A push rod moves a hanging leg sideways by 48 mm, and this part joins the two. Take the rod's pin as datum, with "outward" meaning away from the machine's middle.

The rod end has a 12 mm bore and is 16 mm wide. An M12 screw, 30 mm long, holds it with a 2.5 mm washer behind it. The rod comes from the inward side, nearly level, and pushes or pulls with up to 1.1 kN.

The leg's side plate is flat and 4 mm thick. Its top edge is 105 mm below the pin, and near the top it reaches from 32 mm inward to 93 mm outward. Above it, a fixed beam's side lies level with the plate's inner face, so your part must stay on the outer face. The joint to the leg is permanent. Damp greenhouse; 80 a year.

A flat plate does it: S235, 12 mm thick, laser cut, welded to the leg's side plate and powder coated with the leg. Lying on the outer face, it passes the fixed beam with the side plate's 4 mm between them.

The pin hole is tapped M12 right through. After the rod end and washer, 11.5 mm of the screw is left, so 12 mm of thickness uses all its thread.

The plate runs to 142 mm below the pin, which gives a 37 mm overlap for the weld. There it is 68 mm wide, from 10 mm inward to 58 mm outward. The rod's 1.1 kN bends it by 1.1 kN x 105 mm = 116 N m at the side plate's edge, only about 12 MPa in its own plane. The outward edge slopes in to a narrower head round the pin. The corners have a 6 mm radius.

The model, in OpenSCAD:

```openscad
// Leg lever, drawn lying flat: the pin's axis is z, x points outward and y points up.

$fn = 96;

LEVER_T = 12;
PIN_D = 12;
CORNER_R = 6;
eps = 0.01;

// Rounds the inner corners of an outline, then its outer ones.
module rounded(r) {
    offset(r = r) offset(delta = -r)
        offset(r = -r) offset(delta = r)
            children();
}

// An outline with rounded corners, extruded from its plane.
module prism(points, thickness, radius) {
    linear_extrude(height = thickness)
        rounded(radius)
            polygon(points);
}

difference() {
    prism([[-20, 24], [-20, -20], [-10, -60], [-10, -142], [58, -142], [58, -56], [20, 24]],
          LEVER_T, CORNER_R);
    translate([0, 0, -eps])
        cylinder(d = PIN_D, h = LEVER_T + 2 * eps);
}
```
